Two small bearings of a wrist's gear shaft need a carrier that can be built up on the bench and slid into the gear case from the front. Distances run from the bend axis. The case has a 29 mm bore from 100 back to a shoulder at 28, and 27.5 mm beyond it. The bearings are 19 mm outside and 5 wide, and sit flush at 28 and at 100, on a 10 mm shaft. A gear 26.8 mm across is already on the shaft's inner end. Springs push the inner bearing forward with 125 N, and the gear teeth load the outer one with about 0.5 kN. An M5 set screw enters from below at 62. 500 are wanted each year.

The gear passes the 27.5 mm bore, and this sleeve is larger than the gear, so the whole shaft group goes in from the front as one unit. The sleeve is pushed home on the shoulder at 28, which sets its place without measuring.

The loads are small, so I turn it from 6061-T6 bar, 72 mm long and 28.97 mm across for a close sliding fit. A seat of 18.99 mm, 5 mm deep, is turned from each end and grips its bearing lightly. Between them the bore is 16.5 mm, which leaves a shoulder behind each outer ring. The inner shoulder takes the springs' 125 N.

A groove 5.2 mm wide and about 1 mm deep at 62 receives the set screw. The screw holds the sleeve against the springs, and any burr that it raises stays below the surface, so the sleeve can still be drawn out.

The model, in build123d:

```python
"""Lay sleeve."""

import math
from build123d import *

CLOSE_FIT = 0.03
SEAT = 0.01  # taken off the bore that a bearing is pressed into
BEARINGS = {6800: (10, 19, 5), 6808: (40, 52, 7), 7810: (50, 65, 7)}
MITRE_BACK = 20
SLEEVE_D, SLEEVE_X, SLEEVE_GROOVE_X, SLEEVE_GROOVE_R = 29, (MITRE_BACK + 8, 100), 62, 13.5


def rounded(corners, plane=Plane.XY):
    """A polygon of corners (u, v[, radius]); a negative radius is a chamfer."""
    points, edges, ends = [Vector(c[0], c[1]) for c in corners], [], []
    for k, corner in enumerate(corners):
        here, r = points[k], corner[2] if len(corner) > 2 else 0
        a, b = (points[k - 1] - here).normalized(), (points[(k + 1) % len(points)] - here).normalized()
        half = math.radians(a.get_angle(b)) / 2
        back = r / math.tan(half) if r > 0 else -r
        ends.append((here + a * back, here + b * back))
        if r < 0:
            edges.append(Edge.make_line(*ends[k]))
        elif r:
            middle = here + (a + b).normalized() * (r / math.sin(half) - r)
            edges.append(Edge.make_three_point_arc(ends[k][0], middle, ends[k][1]))
        edges.append(k)
    edges = [Edge.make_line(ends[e][1], ends[(e + 1) % len(ends)][0]) if isinstance(e, int) else e for e in edges]
    face = Face(Wire(edges))
    return plane * (face if face.normal_at().Z > 0 else -face)


def turned(profile, plane=Plane.XY, mode=Mode.ADD):
    """Revolves corners (radius, z[, fillet]) about the plane's z."""
    half = Plane(plane.origin, x_dir=plane.x_dir, z_dir=-plane.y_dir)
    return revolve(rounded(profile, half), Axis(plane.origin, plane.z_dir), mode=mode)


LAY_SEAT_R, SLEEVE_R = (BEARINGS[6800][1] - SEAT) / 2, (SLEEVE_D - CLOSE_FIT) / 2
SLEEVE_GROOVE = [(r, SLEEVE_GROOVE_X + x) for r, x in ((SLEEVE_R, -2.6), (SLEEVE_GROOVE_R, -2.6), (SLEEVE_GROOVE_R, 2.6), (SLEEVE_R, 2.6))]  # for the set screw
LAY_SLEEVE = [(LAY_SEAT_R, SLEEVE_X[0], -0.3), (SLEEVE_R, SLEEVE_X[0], -0.3), *SLEEVE_GROOVE, (SLEEVE_R, SLEEVE_X[1], -0.3),
              (LAY_SEAT_R, SLEEVE_X[1], -0.3), (LAY_SEAT_R, SLEEVE_X[1] - 5), (8.25, SLEEVE_X[1] - 5), (8.25, SLEEVE_X[0] + 5),
              (LAY_SEAT_R, SLEEVE_X[0] + 5)]  # it is pushed home on its bore's shoulder

with BuildPart() as sleeve:
    turned(LAY_SLEEVE)

result = sleeve.part
```
